The floor and the front plate of a rover's hull, both 4 mm aluminium sheet, meet at a right angle and need joining from inside along a seam 680 mm wide, whose ends run into 5 mm inside bends where the floor turns up into the sides. With the middle of the seam as datum, a bearing bracket outside is held by two M8 screws 68 mm to each side, and two guards by M6 screws 125 and 205 mm to the right, all through the front plate 18 mm above the floor's top face; the bracket pushes inward with up to 4 kN. The joint must keep out rain and spray, and water when the rover fords, and 25 are needed a year.

A right-angle seam in sheet calls for an angle, and 30 × 30 × 4 mm 6063 is a stock section that only needs sawing and drilling. It is 670 mm long, so each end stops 5 mm short of the side and clears the hull's bend.

Rivets with sealant in the lap join it without heat that would warp the sheets. Their row is 18 mm from the corner: 12 mm from the leg's edge, and 14 mm clear of the other leg for the rivet's tail. The floor leg has nine at 79 mm pitch. The bracket's 4 kN enters at its two screws, so the middle three rivets take nearly all of it, about 1.3 kN each; they must be 5 mm rivets rated for at least 2 kN in shear.

The upright leg drops the middle three, because the bracket's M8 screws clamp it there. Its 9 and 6.6 mm holes let all four screws pass, and they then grip 8 mm of metal. Sealant must also go round each screw and fill the last 5 mm of seam at each end, which the angle doesn't cover, or water gets in there.

CAD program (FreeCAD, mm):

```python
"""Front floor cleat. The origin is the middle of the seam, in the inside corner: x runs back along the floor, y up the front plate and z to the rover's left."""

import FreeCAD as App
import Part
from FreeCAD import Vector

X = Vector(1, 0, 0)
Y = Vector(0, 1, 0)
BOTH = (1, -1)
HULL = 4
BEND_R = {HULL: 5}
RIVET_HOLE = 5.2
CLEAR = {6: 6.6, 8: 9}
TUB_X = 344
TUB_FLOOR = -177
TUB_IN = TUB_X - HULL
LOW_ROW = -155
CLEAT, CLEAT_ROW, FLOOR_RIVET_PITCH = 30, 18, 79
GUARDS = (-205, -125)
BRACKET_BOLT = 68

FLOOR_ROW = [k * FLOOR_RIVET_PITCH for k in range(-4, 5)]
CLEAT_END = TUB_IN - BEND_R[HULL]
FLOOR_SEAM = TUB_FLOOR + HULL
BRACKET_BOLTS = [Vector(-HULL, LOW_ROW - FLOOR_SEAM, side * BRACKET_BOLT) for side in BOTH]
GUARD_SCREWS = [Vector(-HULL, LOW_ROW - FLOOR_SEAM, z) for z in GUARDS]


def holes(places, diameter, direction):
    return [Part.makeCylinder(diameter / 2, 3 * HULL, place, direction) for place in places]


def cleat():
    """An angle that laps a seam of the tub from inside, along z."""
    points = [(0, 0), (CLEAT, 0), (CLEAT, HULL), (HULL, HULL), (HULL, CLEAT), (0, CLEAT), (0, 0)]
    profile = Part.Face(Part.makePolygon([Vector(x, y, -CLEAT_END) for x, y in points]))
    angle = profile.extrude(Vector(0, 0, 2 * CLEAT_END))
    first = [Vector(CLEAT_ROW, -HULL, z) for z in FLOOR_ROW]
    second = [Vector(-HULL, CLEAT_ROW, z) for z in FLOOR_ROW if abs(z) > FLOOR_RIVET_PITCH]
    return angle.cut(holes(first, RIVET_HOLE, Y) + holes(second, RIVET_HOLE, X))


angle = cleat()
angle = angle.cut(holes(BRACKET_BOLTS, CLEAR[8], X) + holes(GUARD_SCREWS, CLEAR[6], X))

result = angle
Part.show(result)
```
